- This is the upright iron at one end of a three-limb, 5 kVA, 50/60 Hz transformer core. It carries one phase's flux, at most 1.33 V per turn at 50 Hz; the supply may run 10% high.
- Datum: the limb's axis at mid-height.
- Coil: its former has a bore of 61 x 81 mm, 159 mm high, and is lowered on from above before the top yoke is fitted. Wedges then press on the limb's front and rear faces.
- Yokes: 70 mm high and 160 mm apart, built up in 32 packets of 2.5 mm. Their joints with the limb must lap.
- Clamping studs cross the yokes in 10.5 mm holes, 18 mm inward of the axis. They lie 35 mm below the window and 45 mm above it.
- When the unit is lifted, each limb passes on up to a third of 62 kg, about 200 N.
- Cost matters, so scrap should be low.
- Two per unit, 1,200 a year.

The iron has to carry 1.33 V per turn through a 61 x 81 mm bore. A stack of 60 x 80 mm fills it and holds about 46 cm² of net iron. The peak is 1.33 / (4.44 x 50 x 0.0046) = 1.30 T, or 1.43 T on a supply 10% high.

The sheet is M270-35A, 0.35 mm thick, sheared from slit coil 60 mm wide. Each strip has one square end and one 45° end. Square and mitre cuts alternate, so every cut finishes one strip and starts the next, without scrap between them.

Strips are 160 mm long on the inner edge and 220 mm on the outer. They are turned over in every second 2.5 mm packet, about seven sheets. At each end, mitred tips reach 60 mm into the yoke between square-ended packets, which gives the lap. Friction and varnish there must hold the 200 N, which is to be tested.

The mitre passes 11 mm clear of the nearer stud hole. A square end run through the corner would need punching.

The part in build123d (millimetres):

```python
"""Outer limb."""

from build123d import *

LIMB = 60
WINDOW_H = 160
STACK = 80
PACKET = 2.5


def packets(first):
    """The rear faces of every second packet of sheets."""
    return [Plane.XZ.offset(k * PACKET - STACK / 2) for k in range(first, round(STACK / PACKET), 2)]


point = LIMB / 2

with BuildPart() as stack:
    Box(LIMB, STACK, WINDOW_H)
    for first, end in enumerate((1, -1)):
        with BuildSketch(*packets(first)), Locations((0, end * WINDOW_H / 2)):
            Polygon((-LIMB / 2, 0), (LIMB / 2, 0), (point, end * (LIMB / 2 + point)), align=None)
        extrude(amount=PACKET)

result = stack.part
```
